Each radiator header of an outdoor transformer is a steel tube, 88.9 outside and 83.1 inside, whose outer end must be closed against hot oil at up to 47 kPa. The same closure carries a tie bar, 40 wide and 8 thick, which braces neighbouring radiators: the bar lies square to the header's axis with its inner face 5 beyond the tube's end, and is held on that axis by one countersunk M8 x 16 screw, flush with its outer face. The bar must come off while the radiator is full of oil, and with twelve headers on a transformer the need is 2,400 a year.

One thick disc can both plug the tube and hold the screw. It is laser-cut from 20 mm S235 plate at 81.3 diameter, which goes into every tube, and is welded in oil-tight. Commercial tube may be 1% under its diameter, which brings the bore down to 82.2, and 10% over its wall, which takes off another 0.6 and leaves 81.6. A disc of 82.8, with 0.15 all round in the nominal bore, would then be 1.2 too large to go in.

The smaller disc leaves 0.9 all round in the nominal bore, and 1.6 in the widest, of 84.6. A jig therefore centres it on the tube while it is tacked, so that the tie bar's screw meets its thread; where the gap is over 1, a first run closes it and a second seals it. An inner seam is ground flush over the 15 that the disc enters.

It stands 5 out of the tube. That step gives the weld a corner to lie in, and lifts the tie bar clear of the bead.

The M8 thread is blind, so taking the screw out lets out no oil. The screw reaches 8 past the bar, and the thread is 10 deep. With the tapping drill's run-out and point the hole ends about 15 down, so nearly 5 of solid steel remains behind it; this is what calls for 20 mm plate. The pressure itself is slight, 0.047 x 5,424 mm2 = 255 N.

The disc is tumbled before it is welded in, and painted only afterwards, with the thread masked.

The part in CadQuery (millimetres):

```python
"""Header cap. A plug that is welded into the header's bore; its blind thread takes the tie bar's screw.
z = 0 is its inner face; the tube's end lies at z = 15, and the tie bar on z = 20."""

from math import radians, tan
import cadquery as cq

PITCH = {5: 0.8, 6: 1, 8: 1.25, 10: 1.5, 12: 1.75, 16: 2, 20: 2.5}
EDGE, DRILL_ANGLE = 1, 140  # by which a countersink is wider than its thread; point of the drills
WELD_PLAY = 0.3  # of a pipe, plug or plate in the hole that it is welded into
HEADER_D = 88.9
HEADER_WALL = 2.9
TUBE_UNDER, WALL_OVER = 0.01, 0.1  # shares by which commercial tube may be under its diameter and over its wall
HEADER_CAP_D = HEADER_D * (1 - TUBE_UNDER) - 2 * HEADER_WALL * (1 + WALL_OVER) - WELD_PLAY  # goes into the tightest tube
HEADER_CAP_T = 20
TIE_SCREW = 8
TIE_THREAD_L = 10


def tap_drill(d, pitch=None):
    return round(d - (pitch or PITCH[d]), 1)


def drilled_depth(d, thread_depth, pitch=None):
    return round(thread_depth + 3 * (pitch or PITCH[d]))


def turned(*profile):
    """A body of revolution about z from corners (r, z)."""
    return cq.Workplane("XZ").polyline(profile).close().revolve(360, (0, 0, 0), (0, 1, 0))


def drilled_hole(d, depth):
    """What a drill takes out under z = 0."""
    return turned((0, 0), (0, -depth - d / 2 / tan(radians(DRILL_ANGLE / 2))), (d / 2, -depth), (d / 2, 0))


def tapped_hole(d, depth, pitch=None):
    """A blind thread under z = 0, with its countersink and the core hole beyond it."""
    thread = turned((0, 0), (0, -depth), (d / 2, -depth), (d / 2, -EDGE / 2), ((d + EDGE) / 2, 0))
    return thread.union(drilled_hole(tap_drill(d, pitch), drilled_depth(d, depth, pitch)))


result = (
    cq.Workplane("XY")
    .circle(HEADER_CAP_D / 2)
    .extrude(HEADER_CAP_T)
    .cut(tapped_hole(TIE_SCREW, TIE_THREAD_L).translate((0, 0, HEADER_CAP_T)))
)
```
